A laboratory shaker's lid has a heated ceiling, and this part insulates its back so that the 23 W foil there warms the plate's sealing film below, not the plastic roof at least 14 mm above. Measured from the foil's centre on the ceiling (x right, y rearward), it covers the 122 x 80 x 0.5 mm foil inside a 126 x 84 mm opening and clears a 16 x 7 mm cut-out at (0, -9), a 10 x 5 mm sensor at (0, 9) and an 8 x 6 mm lead pad at the centre, which stand up to 4 mm high; their leads gather at (24, 0), then run rearward along x = 33 with the bundle's centre 8 mm up. The ceiling reaches 102 °C, or 120 °C in a fault, the lid swings through 100 degrees, and 1,000 parts are needed a year.

The pad has to slow heat at up to 120 °C and carries only its own weight. Melamine foam stands that temperature and adds almost nothing to the lid. A flat pad with one window needs only a steel-rule die.

At 5 mm thick, with a conductivity of about 0.035 W/mK and 50 K across it, the foam passes 0.035 x 0.0086 x 50 / 0.005 = 3 W. Its top lies 5.5 mm above the ceiling, which leaves 2.5 mm below the centre of the lead bundle.

The outline is 124 x 82 mm. It covers the foil's edges by 1 mm and drops into the opening with about 1 mm to spare on each side.

Cut-out, sensor and lead pad would hold a plain sheet off the foil, so they share a window of 52 x 30 mm. It is centred at x = 15, because the leads need room on that side to gather and climb over the foam. Adhesive holds the pad to the foil when the lid tips.

CAD program (build123d, mm):

```python
"""Lid insulation. z = 0 is its underside, on the foil's back, 0.5 mm above the ceiling; x and y are as in the brief."""

from build123d import *

LID_FOIL = (122, 80)
FOAM_T = 5


def slab(size, r, z0, z1, taper=0, at=(0, 0), grow=0):
    """A round-cornered block that narrows from z0 to z1."""
    with BuildPart() as p:
        with BuildSketch(Plane((*at, z0))):
            RectangleRounded(size[0] + 2 * grow, size[1] + 2 * grow, r + grow)
        extrude(amount=z1 - z0)
        if taper:
            draft(p.faces().sort_by(Axis.Z)[1:-1], Plane.XY.offset(z0), taper if z1 > z0 else -taper)
    return p.part


with BuildPart() as p:
    add(slab(LID_FOIL, 2, 0, FOAM_T, grow=1))
    add(slab((52, 30), 3, 0, FOAM_T, at=(15, 0)), mode=Mode.SUBTRACT)

result = p.part
```
